- What it does: takes the drive off a small brushed motor in a steering servo, 11,700 rpm free and 1.8 mN·m at stall.
- Motor shaft: ground steel, plain round, 1.5 mm, ending 4.05 mm above the motor's front face (z = 0). The far end of the shaft can be backed during assembly.
- Mating wheel: nylon, 50 teeth, module 0.3, 20°, shift -0.4, centre 9 mm away, z 2.25 to 3.25.
- Surroundings: a bore, open toward the wheel, that narrows from 4.35 mm at z 1.55 to 4.24 mm at z 4.5, where it is closed. The motor's boss ends at z 1.3.
- It must not slip or creep along the shaft in service.
- 200,000 a year; our finest hob is module 0.3.

A 9 mm centre at module 0.3 leaves 10 teeth for the pinion. Shifted out by 0.3 module to strengthen the roots, it is 3.8 mm across and clears the bore, which is 4.27 mm at the pinion's upper end.

Under the roots only about 0.47 mm of wall is left round the shaft, and that wall has to hold a press fit. Brass does this, cuts fast and runs well on nylon. The blank is turned and drilled from bar, the bore reamed, and the teeth hobbed straight through.

The bore is 1.48 mm, 0.02 mm tight on the shaft, so no glue or flat is needed for 1.8 mN·m. A small chamfer at one end starts it on the shaft.

The length is 2 mm for a 1 mm wheel. That leaves about half a millimetre over at each side, so the pressing depth is not critical.

CAD program (FreeCAD, mm):

```python
"""Motor pinion. Its z = 0 is the chamfered end, which sits 1.8 mm above the motor's front face."""

import math
import FreeCAD as App
import Part
from FreeCAD import Vector

BORE_LEAD_IN = 0.1  # chamfer on the fine bores of the gears
STAGE_1 = (0.3, 10, 50, 20, 0.3)  # module (that of the finest hob), pinion teeth, wheel teeth, pressure angle, shift
THINNING = 0.03  # modules off each tooth, for backlash
ROOT_RISE = 0.45  # modules from the root circle to where the full round of the root meets the flanks
PINION_L = 2
PINION_BORE = 1.48


def lead_in(x, y, d, z, way, size):
    """The chamfer at the mouth of a hole that runs up (way 1) or down (way -1) from z."""
    return Part.makeCone(d / 2 + size, d / 2, size, Vector(x, y, z), Vector(0, 0, way))


def gear_outline(module, teeth, pressure_angle, shift, tooth_at, thinning=THINNING):
    """Involute spur teeth with full round roots; one of them points toward the angle tooth_at."""
    alpha = math.radians(pressure_angle)
    pitch_r = module * teeth / 2
    base_r = pitch_r * math.cos(alpha)
    tip_r, root_r = pitch_r + module * (1 + shift), pitch_r - module * (1.25 - shift)
    half_at_base = (math.pi / 2 + 2 * shift * math.tan(alpha) - thinning) / teeth + math.tan(alpha) - alpha

    def flank(r):
        roll = math.acos(min(base_r / r, 1))
        return half_at_base - math.tan(roll) + roll

    def polar(r, angle):
        return Vector(r * math.cos(angle), r * math.sin(angle), 0)

    def spline(points):
        curve = Part.BSplineCurve()
        curve.interpolate(points)
        return curve.toShape()

    foot_r = root_r + module * ROOT_RISE
    radii = [foot_r + (tip_r - foot_r) * k / 5 for k in range(6)]
    step, edges = 2 * math.pi / teeth, []
    for k in range(teeth):
        middle = math.radians(tooth_at) + k * step
        rising = [polar(r, middle - flank(r)) for r in radii]
        falling = [polar(r, middle + flank(r)) for r in reversed(radii)]
        edges += [
            spline(rising),
            Part.Arc(rising[-1], polar(tip_r, middle), falling[0]).toShape(),
            spline(falling),
            Part.Arc(falling[-1], polar(root_r, middle + step / 2), polar(foot_r, middle + step - flank(foot_r))).toShape(),
        ]
    return Part.Face(Part.Wire(edges))


def pinion(stage, toward, z):
    """The pinion of a stage at height z, with a tooth toward its wheel."""
    module, teeth, _, pressure_angle, shift = stage
    return gear_outline(module, teeth, pressure_angle, shift, toward).translated(Vector(0, 0, z))


gear = pinion(STAGE_1, 0, 0).extrude(Vector(0, 0, PINION_L))
gear = gear.cut(Part.makeCylinder(PINION_BORE / 2, PINION_L))
gear = gear.cut(lead_in(0, 0, PINION_BORE, 0, 1, BORE_LEAD_IN))

result = gear
Part.show(result)
```
